The carrier swings a breaker's live contact arm open and shut.

Datum: main pin's axis, contacts closed; u to the rear, v up, x from the pole's middle. Millimetres.

- Turns 21.6° on a 2.5 pin.
- Copper arm, 3 thick, centred on x = 0, on the same pin. At rest on the carrier its lower edge is at v = -3.6. It may lag 7° before the carrier lifts it.
- Contact spring: 4.2 outside, 8.5 long, upright on the arm at (14, 0.8); up to 20 N, and briefly 27 N when a striker knocks the arm open.
- Latch on a 2 mm pin at (-12.9, 4.3), from x = 2.2; 30 N. Its front edge, 1.6 thick, runs from the pin at 285° from u and must rest on the carrier.
- Opening spring: 4 outside, at x = -8.7, pushing 7 from the axis; 11 to 19 N.
- Trip spring: 3 outside, starting at (-3.3, 7.3), pointing rearward. It presses the trip lever's lug against the carrier at u = 4.5, v 5.5 to 8.9.
- Drives a 2.8 coupler pin at radius 11.7, 104° from u. In one pole it comes from the wall at x = 11.5 and ends at x = 4; in the other it comes from the wall at x = -11.5, past the carrier, and ends at x = 6.5.
- Closed contacts must show red at radius 14.75, 198° to 214°, x -5 to 0.
- Green flag's 1.7 peg at (-11.3, -1.3).
- Case walls at x = ±11.5, with bosses round the main pin up to x = ±8.4. A 3 mm post at (6.4, 16.3), from the wall to x = -3.3, stops the carrier when open.
- Insulating; 200,000 a year.

One piece has to link several neighbours around a live arm, so it is an insulating moulding: glass-filled PBT, which is stiff and stable in size.

A 3 mm plate lies beside the arm, from x = -2.2 to -5.2. Almost everything else is a lug on its inner face, so the mould parts there. One lug caps the contact spring; another reaches under the arm and lifts it once the 7° are used up. An ear runs out to x = 6.5 to push the coupler pin. The opening spring's lug stands on the other face.

The hub runs from x = -1.6 to -8.3, a 6.7 mm bearing that keeps the offset plate from tilting. The latch pin is pressed 4.9 mm deep into a 1.98 mm hole.

Square pegs centre the springs; windows beside them let the mould form them without slides. The plastic is red, so the rim at radius 14.75 is itself the "closed" signal.

CAD program (FreeCAD, mm):

```python
"""Carrier."""

import FreeCAD as App
import Part
from FreeCAD import Vector
from math import acos, asin, atan2, degrees, radians, tan

POLE = 27
DRAFT = 0.6
PLAY = 0.2
FIT = 0.15
AXLE = Vector(-62, 33)
SWING = 90
PIVOT = Vector(-47.5, 52)
PIN_D = 2.5
HUB_R = 2.4
HUB_END = 8.3
CRANK = 4.3
CRANK_ON = 68
EYE, LATCH_PIN, LATCH_PIN_D, LATCH_PIN_L = Vector(-11.8, 0), Vector(-12.9, 4.3), 2, 8
LATCH_R = 11.7
LATCH_ARC = 26
LATCH_T = 1.6
LATCH_HUB = 2.8
LATCH_X = 2.2
LATCH_PIN_X = LATCH_X + LATCH_HUB + PLAY - LATCH_PIN_L
PLATE_X, PLATE_T, TRIP_X, TRIP_T, LUG_X = -2.2, 3, LATCH_X + LATCH_T + PLAY, 2.5, 1.8
COUPLER_R = 11.7
COUPLER_ANGLE = 104
COUPLER_D = 2.8
ARM_T, ARM_EDGE, ARM_SEAT, RIM_R = 3, -3.6, Vector(14, 0.8), 14.8
FLAG_PEG = Vector(-11.3, -1.3)
FLAG_PEG_D = 1.7
TRIP_SEAT, OPENING_SEAT, OPENING_X = Vector(-3.3, 7.3), Vector(-36.5, 59), -8.7
CONTACT_SPRING_FITTED = 8.5
OPENING_SPRING_FITTED = 12
TRIP_SPRING_OUTER = 3


def turned(point, angle):
    return App.Rotation(Vector(0, 0, 1), angle).multVec(point)


def polar(radius, angle):
    return turned(Vector(radius, 0), angle)


def heading(v):
    return degrees(atan2(v.y, v.x))


def elbow(centre, radius, other, reach, hand=-1):
    """Angle of an arm about centre whose end lies at reach from the other point."""
    span = (other - centre).Length
    return (heading(other - centre) + hand * degrees(acos((radius**2 + span**2 - reach**2) / (2 * radius * span)))) % 360


PIN_ON, PIN_OFF = (AXLE + polar(CRANK, a) for a in (CRANK_ON, CRANK_ON + SWING))
LINK_L = (PIVOT + EYE - PIN_ON).Length
OPEN = elbow(PIVOT, EYE.Length, PIN_OFF, LINK_L) - 180  # the carrier's turn from closed to open
NOSE_ANGLE = heading(LATCH_PIN) + 180 - degrees(acos(LATCH_R / LATCH_PIN.Length))
EAR = COUPLER_ANGLE - degrees(asin(COUPLER_D / 2 / COUPLER_R))
OPENING_END = OPENING_SEAT - Vector(OPENING_SPRING_FITTED, 0)


# The carrier is drawn flat, its X axis pointing up, and is turned upright at the end.
def outline(*points):
    return [Vector(*p) for p in points]


def patch(u0, u1, v0, v1, centre=Vector(), angle=0):
    return [centre + turned(p, angle) for p in outline((u0, v0), (u1, v0), (u1, v1), (u0, v1))]


def sector(inner, outer, start, end, x, height):
    base, up = Vector(0, 0, x), Vector(0, 0, 1)
    ring = Part.makeCylinder(outer, height, base, up, end - start).cut(Part.makeCylinder(inner, height, base))
    return ring.rotated(Vector(), up, start)


def taper(amount):
    return abs(amount) * tan(radians(DRAFT))


def pull(points, x, amount):
    """Extrudes a counterclockwise outline with the mould's draft."""
    count = len(points)
    normals = []
    for i in range(count):
        along = points[(i + 1) % count] - points[i]
        normals.append(Vector(-along.y, along.x) / along.Length)
    near, far = [], []
    for i, p in enumerate(points):
        a, b = normals[i - 1], normals[i]
        inset = (a + b) * (taper(amount) / (1 + a.dot(b)))
        near.append(Vector(p.x, p.y, x))
        far.append(Vector(p.x + inset.x, p.y + inset.y, x + amount))
    loops = [near, far]
    for i in range(count):
        j = (i + 1) % count
        loops.append([near[i], near[j], far[j], far[i]])
    faces = [Part.Face(Part.makePolygon(loop + loop[:1])) for loop in loops]
    return Part.Solid(Part.Shell(faces))


def pull_disc(radius, centre, x, amount):
    """Extrudes a disc with the mould's draft."""
    (low, r1), (high, r2) = sorted([(x, radius), (x + amount, radius - taper(amount))])
    return Part.makeCone(r1, r2, high - low, Vector(centre.x, centre.y, low))


def bore(body, diameter, centre, span=(-POLE, POLE)):
    return body.cut(Part.makeCylinder(diameter / 2, span[1] - span[0], Vector(centre.x, centre.y, span[0])))


def spigot(body, x, seat, angle, size):
    """A square peg for a spring's end, over a window through which the mould forms it."""
    place = App.Placement(Vector(seat.x, seat.y, x), App.Rotation(Vector(0, 0, 1), angle)).toMatrix()
    window = Part.makeBox(1.4, size, POLE, Vector(0, -size / 2, -POLE / 2))
    peg = Part.makeBox(2, size, size, Vector(1.4 - 2, -size / 2, -size / 2))
    return body.cut(window.transformed(place)).fuse(peg.transformed(place))


back = PLATE_X - PLATE_T
seat = ARM_SEAT + Vector(0, CONTACT_SPRING_FITTED)
heel = turned(OPENING_END - PIVOT, -OPEN)
ear = [polar(COUPLER_R + r, EAR + a) for r, a in ((-1.4, -15), (1.4, -12), (1.4, 0), (-1.4, 0))]

plate = pull(
    outline((16.5, -5.6), (16.5, seat.y + 2), (4.5, seat.y + 2), ear[1], ear[2], polar(9.8, EAR), (-4.8, 8.6),
            (-7, 6.3), (-13, 6.3), (-14.5, 3), (-14.7, -1), (-8, -5.6)),
    PLATE_X, -PLATE_T)
wedge = pull([Vector(), polar(2 * RIM_R, 177), polar(2 * RIM_R, 216)], PLATE_X, -PLATE_T)

carrier = plate.multiFuse([
    pull_disc(2.4, LATCH_PIN, PLATE_X, -PLATE_T),
    pull_disc(RIM_R, Vector(), PLATE_X, -PLATE_T).common(wedge),
    pull(outline((4.5, 5.5), (6.5, 5.5), (6.5, seat.y), (16.5, seat.y), (16.5, seat.y + 2), (4.5, seat.y + 2)),
         PLATE_X, LUG_X - PLATE_X),
    pull(patch(13.5, 16.5, -5.6, ARM_EDGE), PLATE_X, LUG_X - PLATE_X),  # lifts the arm off the fixed contact
    pull(ear, PLATE_X, TRIP_X + TRIP_T - PLATE_X),  # ear that drives the coupler
    pull_disc(2.4, LATCH_PIN, PLATE_X, LATCH_X - 0.1 - PLATE_X),
    pull(patch(8.5, 10.5, -2.6, 0, LATCH_PIN, NOSE_ANGLE - LATCH_ARC),  # the latch's stop
         PLATE_X, LATCH_X + LATCH_T - PLATE_X),
    pull(patch(-4.7, TRIP_SEAT.x, 5.6, 8.5), PLATE_X, TRIP_SPRING_OUTER / 2 - PLATE_X),  # seat of the trip spring
    # rim that shows in the window when the contacts are closed
    sector(RIM_R - 1.5, RIM_R - 0.05, 178, 215, PLATE_X, 2.7),
    Part.makeCylinder(HUB_R, -PLATE_X - ARM_T / 2 - 0.1, Vector(0, 0, PLATE_X)),
    pull_disc(HUB_R, Vector(), back, -HUB_END - back),
    pull(patch(-2.8, 0, -2, 2, heel, -OPEN), back, OPENING_X - 2 - back),  # lug for the opening spring
]).removeSplitter()

carrier = spigot(carrier, 0, seat, -90, 1.8)
carrier = spigot(carrier, 0, TRIP_SEAT, 0, 1.6)
carrier = spigot(carrier, OPENING_X, heel, -OPEN, 1.8)
carrier = bore(carrier, PIN_D + FIT, Vector())
carrier = bore(carrier, LATCH_PIN_D - 0.02, LATCH_PIN, span=(LATCH_PIN_X, LATCH_X))  # press fit
carrier = bore(carrier, FLAG_PEG_D + FIT, FLAG_PEG)

result = carrier.removeSplitter().rotated(Vector(), Vector(1, 1, 1), 120)
Part.show(result)
```
